Beneath a cart's deck hangs a steel box full of 60 V electrics, and one end of it is still open. The box is a trough of 3 mm sheet, 420 wide outside, with outside bends of 7 radius along the floor. Its side walls rise 169 from the underside of the floor. A flat cover sheet lies between the walls, with its upper face 150 above the same datum. Rain that falls through a hatch lands on this cover and has to leave over the open end. No cables enter here, nothing bears on the closure, and it never needs opening. One per cart, 60 carts a year.

Nothing has to pass or open, so the end is a blank plate, welded all round. I use 3 mm S235 like the trough: equal thicknesses weld evenly, and there is no load to ask for more.

It is set against the trough's end, not inside it, so the seam can be run from outside without reaching into the box. Its outline follows the trough, 420 wide with 7 mm radii at the foot.

The height matters most. At 150 the plate ends flush with the cover's upper face. If it rose to the walls' 169 it would dam the rain on the cover, against the lid's seal; so the water runs off over the edge. Laser cutting gives the outline in one pass, with no bends or holes, and the plate is painted with the welded frame.

CAD program (build123d, mm):

```python
"""Box end."""

from math import acos, sin, tan
from build123d import *

LEDGE_X = 210
SHEET, SHEET_R = 3, 4
BOX_W = 2 * LEDGE_X
BOX_Z = 305
BOX_TOP = 455


def contour(points, bevel=False):
    """A face through (x, y) corners; a third number rounds that corner, or chamfers it."""
    corners, runs = [Vector(*p[:2]) for p in points], []
    for k, p in enumerate(points):
        here = corners[k]
        if len(p) == 2:
            runs.append([here])
            continue
        back, on = (corners[k - 1] - here).normalized(), (corners[(k + 1) % len(points)] - here).normalized()
        half = acos(back.dot(on)) / 2
        cut = p[2] if bevel else p[2] / tan(half)
        crown = [] if bevel else [here + (back + on).normalized() * (p[2] / sin(half) - p[2])]
        runs.append([here + back * cut, *crown, here + on * cut])
    edges = []
    for run, following in zip(runs, runs[1:] + runs[:1]):
        if len(run) > 1:
            edges.append(Edge.make_line(*run) if bevel else Edge.make_three_point_arc(*run))
        if (following[0] - run[-1]).length > 1e-6:
            edges.append(Edge.make_line(run[-1], following[0]))
    face = Face(Wire(edges))
    return face if face.normal_at().Z > 0 else -face


half, top, fold = BOX_W / 2, BOX_TOP - BOX_Z, SHEET + SHEET_R
with BuildPart() as end:  # flush with the top, so that water runs off over it
    extrude(contour([(-half, 0, fold), (half, 0, fold), (half, top, 2), (-half, top, 2)]), SHEET)

result = end.part
```
